- The control plate on a robotic mower's deck. It frames the display, five soft keys and a large stop button.
- Datum: middle of its top face; x left, y to the rear, in mm.
- Deck recess: 104.4 x 158.4, corners 16.2, with a ledge 2.5 below the datum. The opening inside the ledge is 97 x 151.
- Display pane: 43.6 x 28.6 at (0, 45), flush with the top.
- Keys: 16.5 across at (0, 5); 12.5 across at (±24, -4) and (±24, 13). Their sheet lies 2.5 below the datum.
- Stop button: 90 x 38, corners 8, at (0, -49). It travels 3 down. A flange 42 long in y holds it in, pushed up with 6 N; its front edge has two notches, 9 wide and 2 deep, at x = ±21, for whatever reaches down to the tray's front ears.
- Tray below: six ears with 3.3 holes, tops 12 below the datum, at (±44.6, 50), (±44.6, -23) and (±21, -71.8). The tray's rim stands 2.4 above the ears.
- Sun, rain, fingers. 20,000 a year.

The neighbours fix the outline and the openings; what is left is to hold a plate with large holes flat. It is injection moulded in PP, 104 x 158 and 2.5 mm thick, so it lies flush in its recess with 0.2 mm of play all round.

The openings leave 0.2 to 0.25 mm round pane, keys and button. The button's hole is 38.5 long in y, so the 42 mm flange catches under it by 1.75 mm on each side.

Six bosses, 6 mm across, reach down to the tray's ears. Their 2.3 mm pilot holes take 2.9 mm tapping screws from below, so no screw shows and the deck is clamped between plate and tray. Beside the button only 6.75 mm of plate remains, so four of the bosses stand round that opening. A rib 1.6 mm thick joins the two behind it and ends 1.5 mm above the tray's rim.

The part in FreeCAD (millimetres):

```python
"""Keypad. Its top face is z = 0."""

import math
import FreeCAD as App
import Part
from FreeCAD import Vector

KEYPAD = (-73, -196, 104, 158, 16)  # x, y, width, length, corner
KEYPAD_Z, KEYPAD_T = 237, 2.5
KEYS = [(0, 5, 17), (-24, -4, 13), (-24, 13, 13), (24, -4, 13), (24, 13, 13)]  # from the keypad's middle, diameter
WINDOW = (0, 45, 44, 29)
STOP_Y = -245
STOP_SIZE = (90, 38, 8)
SMALL = (2.9, 2.3, 3.3, 6)
PANEL_BOARD_Z = 223.4
BOARD_T = 1.6
PANEL_TOP = PANEL_BOARD_Z + BOARD_T
PANEL_SCREWS = [(s * x, y) for s in (1, -1) for x, y in [(44.6, 50), (44.6, -23), (21, -71.8)]]  # four of them stand round the stop button
CASE_TOP = 227.4


def lean(height, angle):
    return abs(height) * math.tan(math.radians(angle))


def rounded_block(x, y, width, length, radius, z0, z1):
    """A block from z0 up to z1 with rounded upright edges, centred on x, y."""
    block = Part.makeBox(width, length, z1 - z0, Vector(x - width / 2, y - length / 2, z0))
    upright = [e for e in block.Edges if e.BoundBox.ZLength > (z1 - z0) / 2]
    return block.makeFillet(radius, upright)


def tapered(x, y, width, length, z0, z1, angle):
    """A rectangle at z0 that narrows toward z1 (widens, if the angle is negative)."""
    def section(z, less):
        a, b = width / 2 - less, length / 2 - less
        return Part.makePolygon([
            Vector(x - a, y - b, z), Vector(x + a, y - b, z),
            Vector(x + a, y + b, z), Vector(x - a, y + b, z),
            Vector(x - a, y - b, z),
        ])
    return Part.makeLoft([section(z0, 0), section(z1, lean(z1 - z0, angle))], True, True)


def peg(x, y, diameter, z0, z1, angle):
    """A round post of that diameter at z0 that narrows up toward z1 (widens, if the angle is negative)."""
    return Part.makeCone(diameter / 2, diameter / 2 - lean(z1 - z0, angle), z1 - z0, Vector(x, y, z0))


def pilot(x, y, screw, mouth, end):
    """The cored hole for a tapping screw."""
    return peg(x, y, screw[1], mouth, end, 0.6)


x, y, width, length = WINDOW
foot = PANEL_TOP - KEYPAD_Z
keypad = rounded_block(0, 0, *KEYPAD[2:], -KEYPAD_T, 0)
openings = [
    rounded_block(x, y, width, length, 1, -KEYPAD_T - 1, 1),
    rounded_block(0, STOP_Y - KEYPAD[1], STOP_SIZE[0] + 0.5, STOP_SIZE[1] + 0.5, STOP_SIZE[2] + 0.25, -KEYPAD_T - 1, 1),
]
for x, y, size in KEYS:
    openings.append(Part.makeCylinder(size / 2, KEYPAD_T + 2, Vector(x, y, -KEYPAD_T - 1)))
keypad = keypad.cut(openings)

x, y = PANEL_SCREWS[1]
rib = tapered(0, y, 2 * x, 1.6, -1, CASE_TOP + 1.5 - KEYPAD_Z, 1)  # rib behind the stop button
pegs = [peg(x, y, SMALL[3], foot, -1, -1) for x, y in PANEL_SCREWS]
pilots = [pilot(x, y, SMALL, foot, -2.2) for x, y in PANEL_SCREWS]
keypad = keypad.fuse([rib] + pegs).removeSplitter()
keypad = keypad.cut(pilots).removeSplitter()

result = keypad
Part.show(result)
```
